This is the rear housing of a 16 A CEE 7/3 outlet: it bears on the inside of a 1 mm steel wall round a 43 mm hole, which has two notches for keys, 7.5 wide and 46.5 over their ends, and one 2.2 x 9.5 tapping screw on the axis draws it to the front moulding, whose cup is 42.5 across, has two keys 7 wide and 46 over their ends, and ends 13 mm behind the wall's outer face. On a line square to the keys, 9.5 mm either side of the axis, it seats two live spring contacts, 12 x 6 and 26.5 high, held down by the cup, each with a 6.3 x 0.8 tab going rearward 15.3 from the axis; along the keys lies a 0.8 thick earth clip, under the cup, whose base must be free to flex except near the screw, and whose 4.8 x 0.8 tab goes rearward 12 along and 5.5 aside. Outlets sit 55 mm apart, and 20,000 housings a year are needed, from two-part moulds.

The housing holds live metal that warms at 16 A, so I mould it in flame-retardant, glass-filled PBT.

It is a cup 47.5 across. That gives it a rim to bear on round the 43 mm hole and leaves 7.5 to the next outlet. Two slots 7.2 wide take the front's keys and stop it turning.

Two towers hold the contacts in pockets of 12.8 x 10, with room for the bend to each tab. The seats lie 39.5 behind the wall's outer face, so the cup's end just shuts the contacts in. Slots in the floors let the tabs out.

A pad 10 across and 0.8 high carries the earth clip at its middle only; beyond it the clip's base can flex. The screw bites in a boss 9 deep.

Walls round the pockets are 1.8. Everything opens along the axis, so the mould needs no slides.

The model, in CadQuery:

```python
"""Socket back."""

import math

import cadquery as cq

SHEET_T = 1  # the steel wall
ROOT_R = 0.5  # inside corners of the mouldings
SOCKET_SIDE = 50
SOCKET_RIM = 7.5
SOCKET_DEPTH = 17.5
SOCKET_PIN_PITCH = 19
SOCKET_FLOOR = SOCKET_RIM - SOCKET_DEPTH
SOCKET_UNDERSIDE = SOCKET_FLOOR - 3
SOCKET_CUTOUT = 43
SOCKET_KEY_W = 7
SOCKET_BACK_D, SOCKET_WALL, SOCKET_BOSS_L = 47.5, 1.8, 9
CLIP_T = 0.8
TAB_BEND_R = 2.4
CLIP_BASE = (32, 5.4)
CLIP_PAD_D, CLIP_PAD_H = 10, 0.8  # it is clamped on this pad alone, so its base springs with the arms
CLIP_TAB_X, CLIP_TAB_Y = 12, CLIP_BASE[1] / 2 + TAB_BEND_R + CLIP_T / 2
CLIP_TAB_W = 4.8
SOCKET_PLATE = SOCKET_UNDERSIDE - CLIP_T
SOCKET_BACK_FLOOR = SOCKET_PLATE - CLIP_PAD_H
TAB_W = 6.3
TAB_T = 0.8
CONTACT_W = 6
CONTACT_L = 12
CONTACT_H = 26.5
CONTACT_TAB_Y = CONTACT_W / 2 + TAB_BEND_R + TAB_T / 2
CONTACT_SEAT = SOCKET_UNDERSIDE - CONTACT_H
POCKET_PLAY, POCKET_R, TAB_PLAY = 0.8, 0.6, 0.3  # round each contact, and round the tabs
POCKET_L, POCKET_W = CONTACT_L + POCKET_PLAY, CONTACT_W + TAB_BEND_R + TAB_T + POCKET_PLAY
POCKETS = [(0, side * (SOCKET_PIN_PITCH + TAB_BEND_R + TAB_T) / 2) for side in (-1, 1)]


def edges_at(level):
    """Selects the edges that lie at that level, within the cup's outer edge."""
    return cq.selectors.BoxSelector((-20, -20, level - 0.1), (20, 20, level + 0.1), boundingbox=True)


def well(floor_d, mouth_d, depth):
    """The room in a moulded cup, rounded at its floor."""
    room = cq.Workplane(obj=cq.Solid.makeCone(floor_d / 2, mouth_d / 2, depth))
    return room.faces("<Z").edges().fillet(ROOT_R)


def pockets(margin, bottom):
    """Two drafted blocks from the floor down, larger than the pockets by a margin all round."""
    outline = (
        cq.Sketch()
        .push(POCKETS)
        .rect(POCKET_L + 2 * margin, POCKET_W + 2 * margin)
        .reset()
        .vertices()
        .fillet(POCKET_R + margin)
    )
    return (
        cq.Workplane("XY", origin=(0, 0, SOCKET_BACK_FLOOR))
        .placeSketch(outline)
        .extrude(bottom - SOCKET_BACK_FLOOR, taper=0.5)
    )


def socket_back_body():
    """The outside of the socket back: cup, two towers for the contacts and the screw's boss."""
    wall, floor = SOCKET_WALL, SOCKET_BACK_FLOOR
    cup = cq.Solid.makeCone(
        SOCKET_BACK_D / 2 - 0.25, SOCKET_BACK_D / 2, wall - SHEET_T - floor, cq.Vector(0, 0, floor - wall)
    )
    boss_l = SOCKET_BOSS_L - CLIP_PAD_H
    boss = cq.Solid.makeCone(2.6, 2.75, boss_l, cq.Vector(0, 0, floor - boss_l))
    return (
        cq.Workplane(obj=cup)
        .union(pockets(wall, CONTACT_SEAT - wall))
        .union(cq.Workplane(obj=boss))
        .edges(edges_at(floor - wall))
        .fillet(ROOT_R)
    )


wall, floor = SOCKET_WALL, SOCKET_BACK_FLOOR

back = socket_back_body().cut(
    well(SOCKET_CUTOUT - 0.2, SOCKET_CUTOUT + 0.2, -SHEET_T - floor).translate((0, 0, floor))
)
pad = cq.Solid.makeCone(CLIP_PAD_D / 2 + CLIP_PAD_H / 2, CLIP_PAD_D / 2, CLIP_PAD_H, cq.Vector(0, 0, floor))
back = back.union(cq.Workplane(obj=pad))

key_w = SOCKET_KEY_W / 2 + 0.1
key_top_w = key_w - SOCKET_PLATE * math.tan(math.radians(1))
key = (
    cq.Workplane("YZ")
    .polyline([(-key_w, SOCKET_PLATE), (key_w, SOCKET_PLATE), (key_top_w, 0), (-key_top_w, 0)])
    .close()
    .extrude(SOCKET_SIDE / 2, both=True)
)
back = back.cut(key)

back = back.cut(pockets(0, CONTACT_SEAT)).edges(edges_at(CONTACT_SEAT)).fillet(ROOT_R / 2)

# pilot hole of the 2.2 tapping screw
pilot = cq.Solid.makeCone(0.9, 0.95, SOCKET_BOSS_L, cq.Vector(0, 0, SOCKET_PLATE - SOCKET_BOSS_L))
back = back.cut(cq.Workplane(obj=pilot))

contact_tabs = (
    cq.Workplane("XY", origin=(0, 0, CONTACT_SEAT + ROOT_R))
    .rarray(1, SOCKET_PIN_PITCH + 2 * CONTACT_TAB_Y - TAB_BEND_R, 1, 2)
    .rect(TAB_W + TAB_PLAY, TAB_BEND_R + TAB_T + TAB_PLAY)
    .extrude(-wall - ROOT_R)
)
clip_tab = (
    cq.Workplane("XY", origin=(CLIP_TAB_X, CLIP_TAB_Y - TAB_BEND_R / 2, floor))
    .rect(CLIP_TAB_W + 2 * TAB_PLAY, TAB_BEND_R + CLIP_T + TAB_PLAY)
    .extrude(-wall)
)
result = back.cut(contact_tabs).cut(clip_tab)
```
